- Carries the gearmotor of a screw conveyor in line with the screw. Datums: the screw's axis and the motor-side face of the conveyor's end plate.
- Bracket: the part lies between two upright cheeks, inner faces 458 mm apart, which run 565 mm out from the end plate.
- Gearbox: foot 212 mm across and 180 mm along, shaft 145 mm above its sole, with 1 mm of shims below. Four M12 bolts, 180 mm apart across, in rows 220.5 and 365.5 mm from the end plate.
- Motor flange: 250 mm diameter, centred 15 mm below the axis, 478 mm out.
- Load: 56 kg of gearmotor, and 1,000 N m about the axis at a start, in either direction.
- Earthing: a lead with an M8 ring comes from the motor's left side, 527 mm out.
- Indoors, dusty, -10 to +40 °C. 120 a year.

The starting torque sets the thickness. Across the 458 mm between the cheeks, 1,000 N m gives 2.18 kN at each weld, and half the gearmotor's weight adds 0.27 kN on one side. The weakest line runs through two bolt holes, 139 mm from the cheek. Counting only the 180 mm under the foot, less the holes, 8 mm plate sees 2.45 kN x 139 mm / 1,620 mm³ = 210 N/mm². That is below S235's yield; 6 mm plate would reach 370.

The part is a flat rectangle of 458 x 565 mm, laser-cut, welded to cheeks and end plate, and painted. Its top lies 146 mm below the axis: gearbox height plus shims. The motor flange then clears it by 6 mm.

Four 14 mm holes give the M12 bolts 1 mm a side for lining up the shafts. A 9 mm hole at the left, 485 mm out, takes the earth bolt, and the steel round it is kept free of paint.

The model, in OpenSCAD:

```openscad
// Shelf. Its underside is at z = 0, 154 mm below the screw's axis.
// The end plate's face is at y = 0, and the motor lies toward -y.

$fn = 96;

THICK_PLATE = 8;
CLEARANCE_HOLE_8 = 9;
CLEARANCE_HOLE_12 = 14;
SHELF_W = 458;
SHELF_L = 565;
EARTH_BOLT_AT = [-165, -485];  // on the shelf, left bare of paint
GEARBOX_Y = -228;
GEARBOX_FOOT_AT = 65;
GEARBOX_HOLES_ACROSS = 180;
GEARBOX_HOLES_ALONG = 145;
GEARBOX_HOLES = [
    for (i = [-1, 1], j = [-1, 1])
        [i * GEARBOX_HOLES_ACROSS / 2, GEARBOX_FOOT_AT + j * GEARBOX_HOLES_ALONG / 2]
];

module shelf() {
    linear_extrude(THICK_PLATE)
        difference() {
            translate([-SHELF_W / 2, -SHELF_L])
                square([SHELF_W, SHELF_L]);
            for (at = GEARBOX_HOLES)
                translate([at[0], GEARBOX_Y - at[1]])
                    circle(d = CLEARANCE_HOLE_12);
            translate(EARTH_BOLT_AT)
                circle(d = CLEARANCE_HOLE_8);
        }
}

shelf();
```
